- Closes the outer end of a robot's wheel hub and passes the drive torque into it.
- Datum: the hub's outer face; positive outward.
- Hub: 190 mm across, bore 164.9 mm, a bearing 16 mm inside. Six M5 threads on a 177 mm circle.
- Drive cap: seats at +16 on a face 76 mm across, with a 47.9 mm pilot 3 mm long. Six 8 mm pins stand 6 mm out of it on a 64 mm circle, at 45, 90, 135, 225, 270 and 315°. Two M4 screws hold it, on a 62 mm circle at 0 and 180°.
- Inside: screw heads reach +7 within 60 mm diameter. In the middle a 35 mm drive square, 45 mm across its rounded corners, runs out through the cover to +24, into the cap.
- The wheel rim, bore 191 mm, must slide over from outside.
- Torque: 350 Nm, both ways. Mud and water outside, bearings inside.
- 120 a year.

Torque comes in at a 64 mm circle and leaves at 177. The middle is an 8 mm web, from +8 to +16, which clears the screw heads by 1 mm. A cone leads down to a flat 6 mm rim for the six M5 screws. At 190 mm across, the rim lets the wheel slide over.

The pins' holes are reamed 8.03 mm, so the cap slips off by hand. They are blind, 6.3 mm deep: no pin can wander inward. If only three pins bear, each takes 350 / 0.032 / 3 = 3.6 kN, about 90 MPa on the aluminium, a third of its yield.

A 7 mm spigot centres the cover in the hub's bore and carries an O-ring. A rebate round the 48 mm pilot bore holds a second one under the cap. The two M4 threads lie outside that second ring; right through the web, they would let water creep along them to the bearings. So they are blind too: 5 mm of thread in a hole drilled flat to 6.5 mm, which leaves 1.5 mm of web shut.

The cap has 8 mm under its screws' heads, so a screw 16 mm long would bottom before it clamps. I ask the cap's designer for M4 x 12 in place of 16; they reach 4 mm into the cover. At 2 Nm each pulls 2 / (0.2 x 0.004) = 2.5 kN, and its thread in the aluminium strips at about 6 kN. Medium threadlocker, fresh each time the cap has been off, keeps them from shaking loose.

I turn it from 6061 and anodise it. Spigot and pilot bore are cut in one chucking, so the cap runs true with the hub.

The model, in CadQuery:

```python
"""Hub cover. z points outward; the hub's outer face, the brief's datum, lies at z = 130."""

import math
import cadquery as cq


def along(start, length, angle):
    return start[0] + length * math.cos(math.radians(angle)), start[1] + length * math.sin(math.radians(angle))


DRUM_D = 190
CAP_D = 76
CAP_AT = 146
COVER_RIM = 136
MAIN_D = 165
HUB_END = 130
COVER_PCD = 177
COVER_T = 8
CAP_PILOT = 48
CAP_PCD = 62
PIN_D = 8
PIN_L = 16
PIN_PRESSED = 10
PIN_PCD = 64
PIN_PLAY = 0.03
GROOVE_W = 2.7
GROOVE_DEEP = 1.55
COVER_GROOVE = 126.5
SPIGOT_L = 7
SPIGOT_PLAY = 0.08
MAIN_SEAT = MAIN_D - 0.09
CLEAR = {3: 3.4, 4: 4.5, 5: 5.5, 6: 6.6, 8: 9, 10: 11}


def ring_of(count, pcd, start=0):
    return [along((0, 0), pcd / 2, start + 360 * k / count) for k in range(count)]


COVER_HOLES = ring_of(6, COVER_PCD)
CAP_HOLES, DRIVE_PINS = ring_of(2, CAP_PCD), [p for p in ring_of(8, PIN_PCD) if abs(p[1]) > 1]
COVER_REAM = PIN_L - PIN_PRESSED + 0.3
CAP_TAP, CAP_DRILL = 5, 6.5  # blind M4 threads, so that no water passes the web; the cap's screws reach 4 deep


def section(*points):
    """The half section of a round piece, from (diameter, z)."""
    return cq.Workplane("XZ").polyline([(d / 2, z) for d, z in points]).close()


def groove(d, z):
    """The corners of an O-ring groove in a spigot, in rising z."""
    return (d, z - GROOVE_W / 2), (d - 2 * GROOVE_DEEP, z - GROOVE_W / 2), (d - 2 * GROOVE_DEEP, z + GROOVE_W / 2), (d, z + GROOVE_W / 2)


spigot, start, web, rebate = MAIN_SEAT - SPIGOT_PLAY, HUB_END - SPIGOT_L, CAP_AT - COVER_T, CAP_PILOT + 2 * GROOVE_W
body = section(
    (CAP_PILOT, web), (CAP_D, web), (MAIN_D - 14, HUB_END), (MAIN_D - 14, start),
    (spigot - 2 * 0.5, start), (spigot, start + 0.5),  # 0.5 chamfer
    *groove(spigot, COVER_GROOVE), (spigot, HUB_END),
    (DRUM_D - 2 * 0.5, HUB_END), (DRUM_D, HUB_END + 0.5),  # 0.5 chamfer
    (DRUM_D, COVER_RIM - 1), (DRUM_D - 2 * 1, COVER_RIM),  # 1 chamfer
    (MAIN_D - 3, COVER_RIM), (CAP_D + 14, CAP_AT),
    (rebate, CAP_AT), (rebate, CAP_AT - GROOVE_DEEP), (CAP_PILOT, CAP_AT - GROOVE_DEEP),
).revolve(360, (0, 0, 0), (0, 1, 0))

ream = PIN_D + PIN_PLAY
result = (
    body.copyWorkplane(cq.Workplane("XY", origin=(0, 0, CAP_AT)))
    .pushPoints(COVER_HOLES).hole(CLEAR[5])
    # Reamed holes with a lead-in; a flat drill goes 0.5 further.
    .pushPoints(DRIVE_PINS).cskHole(ream, ream + 2 * 0.3, 90, COVER_REAM)
    .pushPoints(DRIVE_PINS).hole(round(ream - 0.3, 1), COVER_REAM + 0.5)
    .pushPoints(CAP_HOLES).hole(4, CAP_TAP)
    .pushPoints(CAP_HOLES).hole(3.3, CAP_DRILL)  # drilled flat
)
```
